- Where a robot's track has no wheel behind it, this piece backs it up and keeps its chain in line. Two stand over the ground run and one under the rear run of each track.
- Datum: the guide's running face, track centre.
- The shoes pass 0.5 to 1 mm from that face, on ribs 14 to 15.6 and 29.9 to 31.5 mm from the centre.
- The chain stands up to 4.1 mm above the shoes' ribs; one pin end reaches 7.3 mm from the centre.
- Side plates: inner faces 69 mm apart, 2.5 thick, each with two 3.4 mm holes, 22 apart and 9.5 above the running face.
- Load: 94 N, the whole robot on one edge under one guide. Sliding at 0.46 m/s, dry and dusty.
- Yearly need: 1,200.

HDPE slides dry on plastic shoes and is cheap as strip. The guide is sawn from a strip 36 wide and 13 high whose lower edges are already bevelled by 3 mm, so an arriving shoe is led under it instead of catching. The cut length, 69, fills the space between the plates.

One groove along the track takes the chain. At 17 wide it leaves 1.2 mm beside the longest pin end. At 6 deep it stays clear of the chain's plates even when the shoes touch the guide. Both of a shoe's ribs on each side still meet solid plastic.

The groove leaves 7 mm in the middle. With the whole 94 N there, 94 × 69 / 4 over 36 × 7² / 6 gives about 5.5 MPa, which HDPE bears for a short time.

Two tapping screws hold each end, in pilots 2.3 across and 12 deep.

The model, in CadQuery:

```python
"""Track guide."""

import cadquery as cq

SIDES = (-1, 1)
TRACK_PLATE = 2.5
TAPPING_PILOT = {2.2: 1.7, 2.9: 2.3}
TRACK_W = 74
SPAN = TRACK_W - 2 * TRACK_PLATE
GUIDE_L = 36
GUIDE_H = 13
GUIDE_GROOVE = (17, 6)
GUIDE_SCREW = (11, 9.5)
BASE = (True, True, False)


def drilled(d, point, way, depth):
    """Blind hole that ends in a 118 degree point."""
    x, y, z = point
    hole = cq.Solid.makeCylinder(d / 2, depth, cq.Vector(x, y, z), cq.Vector(way, 0, 0))
    tip = cq.Solid.makeCone(d / 2, 0, 0.3 * d, cq.Vector(x + way * depth, y, z), cq.Vector(way, 0, 0))
    return cq.Workplane(obj=hole).union(cq.Workplane(obj=tip))


GUIDE_RAMP, GUIDE_PILOT_DEPTH = 3, 12


def make_track_guide():
    guide = (
        cq.Workplane("XY")
        .box(SPAN, GUIDE_L, GUIDE_H, centered=BASE)
        .faces("<Z")
        .edges("|X")
        .chamfer(GUIDE_RAMP)
    )
    guide = guide.cut(cq.Workplane("XY").box(GUIDE_GROOVE[0], 2 * GUIDE_L, GUIDE_GROOVE[1], centered=BASE))
    for s in SIDES:
        for e in SIDES:
            point = (s * SPAN / 2, e * GUIDE_SCREW[0], GUIDE_SCREW[1])
            guide = guide.cut(drilled(TAPPING_PILOT[2.9], point, -s, GUIDE_PILOT_DEPTH))
    return guide


result = make_track_guide()
```
